- Holds four live bars, each 4 × 8 mm at 27 mm pitch, in the middle of an earthed casing 144.8 × 52.8 mm inside.
- Seven go in first and receive the bars from the front. Four go in afterwards and keep the bars from coming out. One part must do both.
- A short circuit pushes a bar sideways with 1.83 kN/m × 0.12 m = 220 N at each support; design for 300 N.
- Bars slide lengthwise as they warm. They run at up to 90 °C and reach about 200 °C for a moment in a fault.
- Dimples on the back wall, 54 mm either side of centre and 2 mm high, leave 12.2 mm along the length.
- Gutters take up the casing's two rear corners, from 62.5 mm off centre and 5 mm deep.
- An earth strip, 12 × 1.2 mm, runs up the back wall 27 mm left of centre.
- 132,000 a year, flame-retardant.

At 132,000 a year this is a moulding. Glass-filled PBT insulates, and its melting point lies above the 200 °C of a fault.

Four slots, 4.3 mm wide, open to one side through mouths that widen to 12 mm, so the bars drop in easily. Turned over, the same comb goes on from the front and its slot floors keep the bars in. That is why all four corners are cut away for gutters, and why the teeth 27 mm off centre are short: they clear the earth strip when they point backward.

The comb is 144.4 mm wide, 0.2 mm clear of the casing on each side, so a short circuit's side force soon passes into the casing wall.

The middle is 12 mm thick to fit between the dimples. A piece that thin could tip, so each end has a shoe 28 mm long.

A 2 mm web with 1.6 mm ribs on both faces keeps the sections even. A spine behind the slots and a buttress at each carry the bars.

The model, in CadQuery:

```python
"""Support comb."""

from math import radians, tan
import cadquery as cq

WIDTH, DEPTH = 146, 54
POLES, POLE_PITCH = 4, 27
SIDES = (-1, 1)
WALL, RIB = 2, 1.6  # glass-filled mouldings
RIB_DRAFT = 0.6
PLAY, CLEAR = 0.2, 1  # round what is guided, and round what only passes
SMALL_R, ROOT_R = 1, 0.5  # in the corners of pockets, and at the roots of ribs
CASING_T = 0.6
FACE_Y = DEPTH / 2
INSIDE_X, INSIDE_Y = WIDTH / 2 - CASING_T, FACE_Y - CASING_T
GUTTER_X, GUTTER_H, GUTTER_ANGLE = 66, 5, 60  # each seam stands in a gutter of the back, where the inner seaming roll runs
GUTTER_Y = FACE_Y - CASING_T / 2 - GUTTER_H
BAR_T = 4
BAR_W = 8
PE_X, PE_W, PE_T = -POLE_PITCH, 12, 1.2  # along the back wall
PE_GROOVE_W, PE_GROOVE_DEPTH = PE_W + 2 * CLEAR, PE_T + CLEAR / 2
INSULATOR_W, INSULATOR_R = 2 * (INSIDE_X - PLAY), 3  # their ends lead the side force of a short circuit into the casing's walls
COMB_T = 12
SHOE_W, SHOE_H, SHOE_ANGLE = 7, 8, 70  # both ends of a support comb are longer, so that it can't tip
SLOT_W, SLOT_Y = BAR_T + 0.3, (BAR_W + PLAY) / 2
MOUTH_W, TOOTH_Y = 12, 12


def slope(angle):
    return tan(radians(angle))


def both_sides(points):
    """The right half of an outline, followed by its left half."""
    return [*points, *[(-x, y) for x, y in reversed(points)]]


def inset(points, wall):
    """A clockwise outline, drawn in by the thickness of a wall, with sharp corners."""
    points = [cq.Vector(x, y, 0) for x, y in points]
    inward = [
        (end - start).cross(cq.Vector(0, 0, 1)).normalized()
        for start, end in zip(points, points[1:] + points[:1])
    ]
    moved = [
        point + (before + after) * (wall / (1 + before.dot(after)))
        for point, before, after in zip(points, inward[-1:] + inward[:-1], inward)
    ]
    return [(point.x, point.y) for point in moved]


def comb(height, rib):
    # Ribbed web with a slot for each bar; its ends stand on the gutters and against the casing's sides
    poles = [((POLES - 1) / 2 - i) * POLE_PITCH for i in range(POLES // 2)]  # of the right half, from the outside
    slot = both_sides([(MOUTH_W / 2, -TOOTH_Y), (SLOT_W / 2, -BAR_W / 2 - WALL), (SLOT_W / 2, SLOT_Y)])

    # The corners are left free for the gutters
    back = (CASING_T + PLAY) / 2
    x, y = GUTTER_X - PLAY - back * slope(GUTTER_ANGLE / 2), GUTTER_Y - back
    x_end = x - (INSIDE_Y - y) / slope(GUTTER_ANGLE)

    # Short teeth and grooves clear the PE strip either way round
    pe, groove = abs(PE_X), PE_GROOVE_W / 2
    outline = both_sides([
        (pe - groove - PE_GROOVE_DEPTH, INSIDE_Y),
        (pe - groove, INSIDE_Y - PE_GROOVE_DEPTH),
        (pe + groove, INSIDE_Y - PE_GROOVE_DEPTH),
        (pe + groove + PE_GROOVE_DEPTH, INSIDE_Y),
        (x_end, INSIDE_Y),
        (x, y),
        (INSULATOR_W / 2, y),
        (INSULATOR_W / 2, -y),
        (x, -y),
        (x_end, -INSIDE_Y),
        (poles[0] + MOUTH_W / 2, -INSIDE_Y),
        *[(pole + px, py) for pole in poles for px, py in slot],
        (poles[-1] - MOUTH_W / 2, -INSIDE_Y),
    ])
    rim = cq.Sketch().polygon([*outline, outline[0]]).vertices().fillet(ROOT_R)

    inside = inset(outline, rib)
    pockets = (
        cq.Sketch()
        .polygon([*inside, inside[0]])
        # a spine behind the bars, and a buttress from each slot to the back
        .push([(0, SLOT_Y + WALL / 2)])
        .rect(INSULATOR_W, WALL, mode="s")
        .reset()
        .push([(s * pole, SLOT_Y + DEPTH / 2) for s in SIDES for pole in poles])
        .rect(rib, DEPTH, mode="s")
        .reset()
        .vertices()
        .fillet(SMALL_R)
    )

    floor = cq.Workplane("XY", origin=(0, 0, WALL / 2))
    half = (
        cq.Workplane("XY")
        .placeSketch(rim)
        .extrude(height / 2, taper=RIB_DRAFT)
        .cut(floor.placeSketch(pockets).extrude(height / 2, taper=-RIB_DRAFT))
        .edges()
        .filter(lambda edge: abs(edge.Center().z - WALL / 2) < 0.01)
        .fillet(ROOT_R)
    )
    return half.union(half.mirror("XY"))


# The bars slide through its narrow middle; a long shoe is left at each end
shoe, top = INSULATOR_W / 2 - SHOE_W, COMB_T / 2 + SHOE_H
waist_points = both_sides([(shoe - SHOE_H / slope(SHOE_ANGLE), COMB_T / 2), (shoe, top)])
waist_sketch = (
    cq.Sketch()
    .polygon([*waist_points, waist_points[0]])
    .vertices("<Y")
    .fillet(INSULATOR_R)
)
waist = cq.Workplane("XZ").placeSketch(waist_sketch).extrude(DEPTH, both=True)
support = comb(2 * top, RIB).cut(waist).cut(waist.mirror("XY"))

result = support
```
